In the smallest punching tool of a turret press, a guide leads the punch and holds the sheet down while the punch is pulled out. Heights are from the guide's foot.

- Outside: it slides in a hardened sleeve with a bore of 26 mm, from 0 to 56 mm.
- Inside: the punch has a body of 15.87 mm, from 21 to 117 mm, and below that a round point of 10 mm.
- A lifter spring, 29 to 35 mm across, stands on the sleeve and carries the guide. It needs 55 mm of height and is solid at 21 mm.
- A stripping spring's collar, 40 mm across, rests on the guide at 117 mm. The spring on it is 20 to 40 mm across.
- Motion: the guide drops up to 22 mm. On a 6 mm sheet it stops after 16 mm, and the punch goes on for 12 mm.
- Load: up to a tenth of the punching force, 0.1 x π x 10 x 6 x 350 = 6.6 kN.
- The next tool's axis is 54 mm away.
- 240 a year.

A guide slides at every hit, inside and out, so it needs hard, true surfaces over a tough core. I turn it from 16MnCr5, case-harden it and grind it. The outside is 25.97 mm and the bore 15.90 mm, which gives 0.03 mm of play on each fit.

The foot is the stripper. It is 5 mm thick at its hole of 10.5 mm, which clears the point by 0.25 mm all round. Inside, the floor keeps the slope that a drill leaves, which saves boring it flat. The punch's shoulder still stops 2.4 mm above it.

A flange at the top, 40 mm across and 6 mm thick, takes the stripping spring's collar above and the lifter spring below. It leaves the lifter spring its 55 mm, and 33 mm when the guide is fully down.

A run-out for the grinding wheel under the flange is the weakest section, 24.75 mm outside: 6600 / 283 = 23 MPa. The stripping spring also bends the wall there, as it presses 15 mm from the axis and the wall's middle lies at 10.2 mm. That adds at most 6 x 6600 x 4.8 / (2π x 10.2 x 4.4²) = 153 MPa. The sum is 176 MPa, and the core yields at about 600 MPa.

CAD program (CadQuery, mm):

```python
"""A guide. Heights are from the floor under the press: its foot lies at UPPER_Z, 992."""

import math
import cadquery as cq

CLOSE = 0.03
DRILL_ANGLE = 118
PASS_Z = 970
FEED_GAP = 22
UPPER_Z = PASS_Z + FEED_GAP
# thick-turret tooling: guides and dies have that standard's diameters
GUIDE = 26
SLEEVE = 38
BODY = 15.9
POINT = 10
GUIDE_H = 117
FLANGE_T = 6
GUIDE_TOP = UPPER_Z + GUIDE_H
STRIPPER_T = 5
STRIPPER_GAP = 0.5


def drill_point(d):
    """The height of the cone that a twist drill leaves."""
    return d / 2 / math.tan(math.radians(DRILL_ANGLE / 2))


def guide_body(opening):
    """Its foot is the stripper, which holds the sheet down; the bore's floor slopes as a drill leaves it."""
    flange, floor = GUIDE_TOP - FLANGE_T, UPPER_Z + STRIPPER_T
    rise = round(drill_point(BODY - opening), 1)
    outer, rim, bore = (GUIDE - CLOSE) / 2, (SLEEVE + 2) / 2, BODY / 2

    # The run-out of the ground diameter at the flange
    r = 0.6
    neck, end = outer - r - 0.01, flange - (2 * r + 0.8)

    return (
        cq.Workplane("XZ")
        .moveTo(opening / 2, UPPER_Z)
        .lineTo(outer - 1, UPPER_Z)
        .lineTo(outer, UPPER_Z + 1)
        .lineTo(outer, end)
        .lineTo(neck + r, end)
        .tangentArcPoint((neck, end + r), relative=False)
        .lineTo(neck, flange - r)
        .tangentArcPoint((neck + r, flange), relative=False)
        .lineTo(rim, flange)
        .lineTo(rim, GUIDE_TOP - 0.5)
        .lineTo(rim - 0.5, GUIDE_TOP)
        .lineTo(bore + 0.5, GUIDE_TOP)
        .lineTo(bore, GUIDE_TOP - 0.5)
        .lineTo(bore, floor + rise)
        .lineTo(opening / 2, floor)
        .close()
        .revolve(360, (0, 0, 0), (0, 1, 0))
    )


result = guide_body(POINT + STRIPPER_GAP)
```
